Design a mechanical end stop for the turning joints of a robot arm. It screws into an M24 thread, at least 28 mm deep, in a casting with a flat seat 46 mm across. A polyurethane bush, 38 mm outside, 30 mm long and bored to suit, sits on its free end and takes slow overruns. The bush must end 60 mm above the seat. What it meets begins 40 mm above the seat and reaches past the tip.

In a fast overrun the stop itself must give way, by bending and not by breaking off. The castings and their threads bear 80 kN at that height. A fitter must be able to change the stop with a spanner. Dry indoor use. Three go into each arm, so 180 a year.

The stop is a mechanical fuse, so the pin's diameter sets the load. It is turned from tempered 42CrMo4, which bends well before it breaks.

The pin is 24 mm thick and rises from an 8 mm collar with a 3 mm root radius, so the lever from the lowest contact to the end of that radius is 40 − 8 − 3 = 29 mm. It bends fully at 24³ / 6 x about 750 MPa = 1.7 kN m, or roughly 60 kN. That is below the 80 kN of the castings. The radius keeps a crack from starting at the root.

The collar is 44 mm across and rests on the seat, so the stud is mainly pulled. Toward a spanner flat the collar reaches only 20.5 mm, which gives 60 kN x 40 / 20.5 = 117 kN. A relief of 19.6 mm diameter lets the thread run out under the collar. It has 302 mm² and sees about 390 MPa from that pull. Two flats, 41 mm apart, take the spanner.

The model, in CadQuery:

```python
"""Long stop pin."""

import cadquery as cq

LEAD_IN = 0.5
STOP_STUD = (24, 28)
STOP_RELIEF = (19.6, 5)
STOP_COLLAR = (44, 8)
STOP_FLATS = 41
STOP_PIN_D, STOP_ROOT_R = 24, 3
reach = 60

stud_r, relief_r, collar_r, pin_r = STOP_STUD[0] / 2, STOP_RELIEF[0] / 2, STOP_COLLAR[0] / 2, STOP_PIN_D / 2

pin = (
    cq.Workplane("XZ")
    .moveTo(0, -STOP_STUD[1])
    .lineTo(stud_r - LEAD_IN, -STOP_STUD[1])
    .lineTo(stud_r, -STOP_STUD[1] + LEAD_IN)
    .lineTo(stud_r, -STOP_RELIEF[1])
    .lineTo(relief_r, -STOP_RELIEF[1])
    .lineTo(relief_r, 0)
    .lineTo(collar_r - LEAD_IN, 0)
    .lineTo(collar_r, LEAD_IN)
    .lineTo(collar_r, STOP_COLLAR[1] - LEAD_IN)
    .lineTo(collar_r - LEAD_IN, STOP_COLLAR[1])
    .lineTo(pin_r + STOP_ROOT_R, STOP_COLLAR[1])
    .tangentArcPoint((pin_r, STOP_COLLAR[1] + STOP_ROOT_R), relative=False)
    .lineTo(pin_r, reach - LEAD_IN)
    .lineTo(pin_r - LEAD_IN, reach)
    .lineTo(0, reach)
    .close()
    .revolve(360, (0, 0), (0, 1))
)

# flats on the collar
pin = pin.intersect(cq.Workplane("XY").box(STOP_FLATS, 2 * STOP_COLLAR[0], 4 * reach))

result = pin
```
